Two of a quadcopter's four rotors turn anticlockwise seen from above, and each needs a propeller that lifts up to 31 N from a motor with 0.61 N m at its peak and 19,980 rpm unloaded at 22.2 V. It sits on a serrated 14 mm seat, centred by a 4.98 mm pilot, under a 7.1 mm high lock nut with an 11.8 mm flange; the M5 stud ends 18.5 mm above the seat. The next shaft is 263 mm away with a propeller of the same size, rental pilots hit things, and 1,000 a year are needed before spares.

Blades that get knocked should bend before they shatter, and spares must be cheap, so this is injection moulded in polycarbonate.

The diameter is 200 mm. Torque grows with its fifth power, so 250 mm at the same speed would ask three times as much, and 200 mm also leaves 63 mm to the next disc. Two blades of equal area would each need half again the chord, so I use three. The pitch is 127 mm from about 60 mm outward. Further in the blade is flatter, so that it stays within the hub's height.

Sections thin from 3.8 mm at the hub to 1 mm at the tip, with a round nose and, over the outer two thirds, a 0.4 mm trailing edge that still fills. A 1.5 mm fillet eases the root.

The hub is 18 mm across and 10 mm high, which leaves 1.4 mm of stud over the nut. Six blind holes thin its thick section against sinking. The bore is reamed to 5 mm after moulding, since it sets the balance.

The part in FreeCAD (millimetres):

```python
"""Propeller CCW."""

import math
import FreeCAD as App
import Part
from FreeCAD import Vector

LEAD_IN = 0.3
SEAT_D = 14
PROP_D, PROP_PITCH, BLADES, BLADE_RISE = 200, 127, 3, 9
CAMBER, TRAILING_EDGE, ROOT_FILLET = 0.04, 0.4, 1.5
HUB_D, HUB_H, HUB_RIM, PROP_BORE = 18, 10, 9.3, 5  # reamed, for the standard 5 mm shaft
HUB_DRAFT = 0.1
CORING_D, CORING_PCD, CORING_DEPTH = 2.4, 10.6, 7
BLADE_ROWS = [(4, 5.2, -4.5, 5.6, 4, 1.6, 2.4), (10, 6.9, -6.8, 6.4, 3.8, 1.2, 4), (15, 8.5, -9.4, 7.4, 3.3, 0.8, 6), (22, 10.2, -11.6, 8.4, 2.9, 0.5, 8),
              (34, 11.2, -11.2, 9, 2.5, TRAILING_EDGE, 8.7), (48, 11, -10, 9.1, 2.1, TRAILING_EDGE, 7.8), (62, 10, -8.8, 8.8, 1.8, TRAILING_EDGE, BLADE_RISE),
              (75, 8.5, -7.6, 8.3, 1.6, TRAILING_EDGE, BLADE_RISE), (86, 6.6, -6.6, 7.7, 1.4, TRAILING_EDGE, BLADE_RISE), (94, 4.7, -5.7, 7.2, 1.2, TRAILING_EDGE, BLADE_RISE),
              (PROP_D / 2, 2.6, -5, 6.7, 1, TRAILING_EDGE, BLADE_RISE)]
CHORD_STEPS, FULLNESS = [0, 0.02, 0.1, 0.28, 0.5, 0.75, 1], [0, 0.39, 0.78, 1, 0.88, 0.53, 0]  # the aerofoil's thickness along its chord, from a round nose
Z = Vector(0, 0, 1)


def turned(*profile):
    """A half section (radius, z), revolved about z."""
    points = [Vector(r, 0, z) for r, z in profile]
    return Part.Face(Part.makePolygon(points + points[:1])).revolve(Vector(), Z, 360)


def camber_line(row, hand):
    """Seven points (y, z, half thickness) of a blade's section, from the leading to the trailing edge."""
    r, lead, trail, z, thick, edge, most = row
    chord = lead - trail
    rise = min(chord * PROP_PITCH / (2 * math.pi * r), most)
    return [(hand * (lead - chord * s), z - rise * s + 4 * CAMBER * chord * s * (1 - s), (edge * s + (thick - edge / 3) * full) / 2)
            for s, full in zip(CHORD_STEPS, FULLNESS)]


hand = 1
bore = True

sections, steps = [], [math.sqrt(s) for s in CHORD_STEPS]
for row in BLADE_ROWS:
    back, face = ([Vector(row[0], y, z + way * half) for y, z, half in camber_line(row, hand)] for way in (1, -1))
    aerofoil = Part.BSplineCurve()
    aerofoil.interpolate(Points=back[:0:-1] + face, Parameters=[-u for u in steps[:0:-1]] + steps)
    sections.append(Part.Wire([aerofoil.toShape(), Part.makeLine(face[-1], back[-1])]))
blade = Part.makeLoft(sections, True, False, False, 8)

# the hub's seam lies between two blades
hub = Part.makeCone(HUB_D / 2, HUB_D / 2 - HUB_DRAFT, HUB_H).rotated(Vector(), Z, 180)
prop = hub.fuse([blade.rotated(Vector(), Z, i * 360 / BLADES) for i in range(BLADES)]).removeSplitter()
roots = [edge for edge in prop.Edges
         if isinstance(edge.Curve, Part.BSplineCurve) and math.hypot(edge.CenterOfMass.x, edge.CenterOfMass.y) < HUB_D / 2]
prop = prop.makeFillet(ROOT_FILLET, roots)
prop = prop.cut(turned((SEAT_D / 2, HUB_H), (SEAT_D / 2 + 0.5, HUB_RIM + 0.1), (HUB_D / 2, HUB_RIM), (HUB_D / 2, HUB_H)))

coring = Part.makeCone(CORING_D / 2, CORING_D / 2 - 0.15, CORING_DEPTH, Vector(CORING_PCD / 2, 0, 0))
prop = prop.cut([coring.rotated(Vector(), Z, 30 + i * 180 / BLADES) for i in range(2 * BLADES)])
if bore:
    prop = prop.cut([Part.makeCylinder(PROP_BORE / 2, HUB_H),
                     Part.makeCone(PROP_BORE / 2 + LEAD_IN, PROP_BORE / 2, LEAD_IN)])

result = prop
Part.show(result)
```
